- The foot and guard of an ocean float: it shields two soft bladders and carries the float's 26 kg when it stands on deck.
- Datum: the deck, z = 0; angles about the axis.
- Hull cap above: 136.6 mm cylinder from z = 85 to 103, then a 145 mm shoulder. M4 threads at z = 90, at 65, 185 and 305°.
- The cap has air flutes at 43, 163 and 283°. A 16 mm anode stands out 25 mm from r = 67.5 at z = 94, 90°.
- Bladders: 176 mm across at z = 33 and 152 mm at z = 56, both fitted from below. They swell by about 260 and 250 mL.
- A removable floor, 198 mm across and 4 mm thick, closes the underside on six M3 screws on a 188 mm circle. Water enters by a 34 mm hole in its middle.
- Must flood fully at launch and fit a 260 mm wide crate.
- Six a year; no mould over €4,000.

This is a hollow shape, wider than its own neck, and six a year must pay for its mould. Rotomoulding makes it as one closed shell from a simple tool, and the openings are routed out afterwards. No tool shapes the inside face, so the wall can vary by some tenths of a millimetre, and the neck has only 0.2 mm a side round the cap: its bore must be turned to 137 mm after moulding. Where the wall comes out thin, a wider gap does no harm. HDPE is tough, light and indifferent to sea water.

The wall is 4 mm. The skirt is 232 mm across for the bladders and slopes in to a 145 mm neck. The neck's rim stands under the cap's shoulder, so the float's 255 N goes into about 1,570 mm² of rim, 0.16 MPa, and the three M4 screws only hold the cowling on.

Underneath, a 200 mm recess 7 mm deep keeps floor and screw heads off the deck. Its 178 mm opening passes the larger bladder, and six holes round it take threaded inserts. Three 10 mm notches in the neck meet the cap's flutes and let air out. A 20 mm notch clears the anode.

The model, in build123d:

```python
"""Cowling."""

import math
from build123d import *

CLEAR = {3: 3.4, 4: 4.5, 5: 5.5, 6: 6.6}  # ISO 273 clearance holes
COWL_D, COWL_H, SKIRT_H, NECK_D, NECK_Z = 232, 103, 62, 145, 84
COWL_ROUNDS = (6, 10, 3)  # foot, shoulder, root of the neck
COWL_WALL = 4
RECESS_D = 200
RECESS_H = 7
OPENING_D, FLOOR_PCD, FLOOR_SCREW_COUNT, INSERT_D = 178, 188, 6, 4
NOTCH_W, NOTCH_Z, NOTCH_ANGLES = 10, 87, (43, 163, 283)
COWL_SCREW_Z, COWL_SCREW_ANGLES = 90, (65, 185, 305)
ANODE_ANGLE = 90
ANODE_NOTCH_W = 20
ANODE_NOTCH_Z = 85


def polar(r, angle):
    return r * math.cos(math.radians(angle)), r * math.sin(math.radians(angle))


def radial(r, z, angles):
    """Places round the axis whose own z points outward."""
    return [Rot(0, 0, a) * Pos(r, 0, z) * Rot(0, 90, 0) for a in angles]


def half_section(*corners):
    """A section to revolve, through (r, z) corners. A third size chamfers that corner; a negative one rounds it."""
    with BuildSketch(Plane.XZ) as section:
        Polygon(*[c[:2] for c in corners], align=None)
        for r, z, size in (c for c in corners if len(c) == 3):
            corner = section.vertices().sort_by_distance((r, z, 0))[0]
            if size > 0:
                chamfer(corner, size)
            else:
                fillet(corner, -size)
    return section.sketch


FLOOR_SCREWS = [polar(FLOOR_PCD / 2, 360 * k / FLOOR_SCREW_COUNT) for k in range(FLOOR_SCREW_COUNT)]


def cowling_section(wall, top, *rounding):
    """The rotomoulded skin up to this height, or with a wall the room inside it."""
    foot, shoulder, root = COWL_ROUNDS
    mitre = wall * math.tan((math.pi / 2 - math.atan2(NECK_Z - SKIRT_H, (COWL_D - NECK_D) / 2)) / 2)
    outer, neck, recess = COWL_D / 2 - wall, NECK_D / 2 - wall, RECESS_D / 2 + wall
    return half_section((0, RECESS_H + wall), (recess, RECESS_H + wall, -wall - 0.5), (recess, wall, wall - 5), (outer, wall, wall - foot),
                        (outer, SKIRT_H - mitre, wall - shoulder), (neck, NECK_Z - mitre, -wall - root), (neck, top, *[-r for r in rounding]), (0, top))


with BuildPart() as cowling:
    revolve(cowling_section(0, COWL_H), Axis.Z)
    revolve(cowling_section(COWL_WALL, COWL_H), Axis.Z, mode=Mode.SUBTRACT)
    with Locations((0, 0, RECESS_H)):
        Hole(OPENING_D / 2, COWL_WALL + 1)
        with Locations(*FLOOR_SCREWS):
            Hole(INSERT_D / 2, COWL_WALL + 1)
    for angles, width, bottom in ((NOTCH_ANGLES, NOTCH_W, NOTCH_Z), ([ANODE_ANGLE], ANODE_NOTCH_W, ANODE_NOTCH_Z)):
        with BuildSketch(*[Plane(place) for place in radial(NECK_D / 2, COWL_H, angles)]):
            SlotOverall(2 * (COWL_H - bottom), width)
        extrude(amount=COWL_WALL + 2, both=True, mode=Mode.SUBTRACT)
    with Locations(*radial(NECK_D / 2, COWL_SCREW_Z, COWL_SCREW_ANGLES)):
        Hole(CLEAR[4] / 2, COWL_WALL + 2)

result = cowling.part
```
